- Need: 1,000 a year of a front cover for a four-jaw gripper. It keeps chips out of the cam chamber and carries no working load.
- Datum: gripper axis and the body's front face. Nothing may stand above that face.
- Seat in the body: Ø38, 1 mm deep.
- Fixing points: M3 threads at (-10.5, 10.5) and (10.5, -10.5), with mouths countersunk to Ø4.8 at the seat. The screws are M3 countersunk, with a 90° head cone of Ø6.3.
- Four jaw necks along ±x and ±y pass through, each 7.97 wide. Their inner ends are at r = 12 closed, and they move 4 mm outward.
- Cam and jaw noses come within 0.3 mm of the seat from behind.
- Indoors, dry, some dust.

A flat cover with no load suits sheet: 304 stainless steel, 1 mm thick, so it fills the seat and lies flush. It is laser-cut, then drilled and countersunk. At 37.5 across it has 0.25 of clearance all round.

Four notches let the necks through. They are 8.6 wide, about 0.3 clear on each side, and start at r = 11.5, which leaves 0.5 to a closed jaw. They run out through the rim, because the jaws move outward.

An M3 head's cone is 1.65 tall, more than the plate's thickness. So the hole is 4.8 across, countersunk to 6.3. That leaves a land of 0.25 under the cone instead of a knife edge, and the rest of the head sinks into the thread's countersunk mouth. Nothing then reaches above the front face or into the cam's 0.3 mm.

CAD program (CadQuery, mm):

```python
"""End plate, drawn in its place on the gripper's axis, Z: z = 0 is the body's rear face, and the front face is at z = BODY_L."""

import cadquery as cq

BODY_L = 44
SEAT_D, PLATE_T = 38, 1
PLATE_Z = BODY_L - PLATE_T
JAW_ANGLES = (0, 90, 180, 270)
JAW_INNER_R = 12
JAW_L = 21
PLATE_D = SEAT_D - 0.5
NOTCH_W, NOTCH_R, NOTCH_CORNER = 8.6, JAW_INNER_R - 0.5, 0.3
SCREW_SPACING = 21
SCREWS = [(-SCREW_SPACING / 2, SCREW_SPACING / 2), (SCREW_SPACING / 2, -SCREW_SPACING / 2)]
PLATE_SINK_D = 6.3  # the standard head's cone, so that it lies flush
PLATE_HOLE_D = 4.8  # leaves a land under the countersink

notches = (
    cq.Workplane("XY", origin=(0, 0, PLATE_Z))
    .polarArray(NOTCH_R + JAW_L / 2, 0, 360, len(JAW_ANGLES))
    .rect(JAW_L, NOTCH_W)
    .extrude(PLATE_T)
    .edges("|Z")
    .fillet(NOTCH_CORNER)
)

plate = (
    cq.Workplane("XY", origin=(0, 0, PLATE_Z))
    .circle(PLATE_D / 2)
    .extrude(PLATE_T)
    .cut(notches)
    .faces(">Z")
    .workplane(origin=(0, 0, BODY_L))
    .pushPoints(SCREWS)
    .cskHole(PLATE_HOLE_D, PLATE_SINK_D, 90)
)

result = plate
```
